In a servo's gear train, this wheel takes the drive low down and has to hand it to a pinion higher up on the same fixed pin. Heights are above the servo's base.

- Driven by a steel pinion of 12 teeth, module 0.3, 20°, shift +0.35, at 9.0 mm centres, ending at 28.15. Ratio 4.
- A fixed hood surrounds the pin's axis: radius 3.65 up to 27.6, its axis 0.45 mm off the pin's. A slimmer post goes on to 30.5.
- Carries a 12-tooth pinion of module 0.3, shift +0.35, whose lower 1.8 mm, from 30.6 to 32.4, has its tips turned down to Ø3.8. It is fitted from above.
- Other wheels turn below 25.75 and above 33.0, and a Ø6.3 pinion above 28.25, at 9.0 mm from the pin. End play between neighbours reaches 0.25 mm.
- 18 N at the teeth and 0.13 N·m at stall, a third of that lasting; greased.
- 30,000 a year.

The hood fills the middle where a flat wheel's hub would be, so the wheel becomes a bell: a toothed rim at the bottom and a crown above the post. A 9.0 mm bore clears the off-centre hood by 0.4 mm. The outside is 10.6 mm, which gives a 0.8 mm wall and keeps over 0.5 mm from the neighbouring pinion.

The rim has 48 teeth with -0.35 shift and is 1.3 mm wide, from 26.35 to 27.65. That leaves 0.6 mm to the wheel below and to the pinion above.

The crown is 1.6 mm thick. Its hole is broached to the pinion's own tooth form with 0.02 mm of press, so teeth carry the 0.13 N·m, not friction alone. A countersink leads the pinion in.

18 N is too little to call for hardening, so 42CrMo4 is used as sold. The bell is turned from bar and its rim hobbed on the finished hole, which keeps the teeth true to the pinion.

CAD program (FreeCAD, mm):

```python
"""Second wheel. A bell that covers the hood and lifts its pinion to the top level.

The solid's z = 0 is the underside of its rim, 26.35 above the servo's base; the heights among the constants count from that base.
"""

import math
import FreeCAD as App
import Part
from FreeCAD import Vector


class Gear:
    def __init__(self, module, teeth, shift, backlash, z0, z1):
        self.module, self.teeth, self.shift = module, teeth, shift
        self.backlash, self.z0, self.z1 = backlash, z0, z1


SHIFT, PRESSURE_ANGLE = 0.35, 20
BACKLASH, CLOSE_BACKLASH = 0.03, 0.015  # off each tooth
WHEEL_2 = Gear(0.3, 48, -SHIFT, BACKLASH, 26.35, 27.65)
PINION_2 = Gear(0.3, 12, SHIFT, CLOSE_BACKLASH, 30.6, 35.3)
BELL_D, BELL_BORE_D, BELL_CEILING, BELL_TOP, BELL_CHAMFER = 10.6, 9.0, 30.8, 32.4, 0.3
PRESS = 0.02


class Stub:
    """The turned-down teeth that key a wheel, and the countersink that leads them in."""

    def __init__(self, d, length, press, mouth_d):
        self.d, self.length, self.press, self.mouth_d = d, length, press, mouth_d


STUB_2 = Stub(3.8, BELL_TOP - PINION_2.z0, PRESS, 3.9)


def tip_d(gear):
    return gear.module * (gear.teeth + 2 + 2 * gear.shift)


def gear_outline(gear, tip=None, thinner=0.0):
    """Involute teeth with round roots; the first tooth points along +x."""
    module, teeth, shift = gear.module, gear.teeth, gear.shift
    alpha = math.radians(PRESSURE_ANGLE)
    base = module * teeth / 2 * math.cos(alpha)
    root = module * (teeth / 2 - 1.25 + shift)
    foot, top = root + 0.15 * module, (tip or tip_d(gear)) / 2

    def half(r):
        roll = math.acos(min(base / r, 1))
        thickness = math.pi / 2 + 2 * shift * math.tan(alpha) - (gear.backlash + thinner) / module
        return thickness / teeth + math.tan(alpha) - alpha - math.tan(roll) + roll

    def point(r, turn):
        return Vector(r * math.cos(turn), r * math.sin(turn), 0)

    start = base if base > foot + 0.1 * module else foot
    flank = (start, (start + top) / 2, top)
    pitch = 2 * math.pi / teeth
    edges = []
    for k in range(teeth):
        mid = k * pitch
        rising = [point(r, mid - half(r)) for r in flank]
        falling = [point(r, mid + half(r)) for r in reversed(flank)]
        foot_in, foot_out = point(foot, mid - half(foot)), point(foot, mid + half(foot))
        if start > foot:
            edges.append(Part.LineSegment(foot_in, rising[0]).toShape())
        edges.append(Part.Arc(*rising).toShape())
        edges.append(Part.Arc(rising[-1], point(top, mid), falling[0]).toShape())
        edges.append(Part.Arc(*falling).toShape())
        if start > foot:
            edges.append(Part.LineSegment(falling[-1], foot_out).toShape())
        next_foot = point(foot, mid + pitch - half(foot))
        edges.append(Part.Arc(foot_out, point(root, mid + pitch / 2), next_foot).toShape())
    return Part.Face(Part.Wire(edges))


def keyed_hole(pinion, stub):
    """The toothed hole of a wheel, a press fit on its pinion's stub."""
    return gear_outline(pinion, stub.d - stub.press, stub.press)


def width(gear):
    return gear.z1 - gear.z0


height = BELL_TOP - WHEEL_2.z0
bell = Part.makeCylinder(BELL_D / 2, height)
top_edge = [e for e in bell.Edges if e.CenterOfMass.z > height - 0.001]
bell = bell.makeChamfer(BELL_CHAMFER, top_edge)
bell = bell.fuse(gear_outline(WHEEL_2).extrude(Vector(0, 0, width(WHEEL_2)))).removeSplitter()
bell = bell.cut(Part.makeCylinder(BELL_BORE_D / 2, BELL_CEILING - WHEEL_2.z0))
bell = bell.cut(keyed_hole(PINION_2, STUB_2).extrude(Vector(0, 0, height)))
mouth_r = STUB_2.mouth_d / 2
bell = bell.cut(Part.makeCone(0, mouth_r, mouth_r, Vector(0, 0, height - mouth_r)))

result = bell.removeSplitter()
Part.show(result)
```
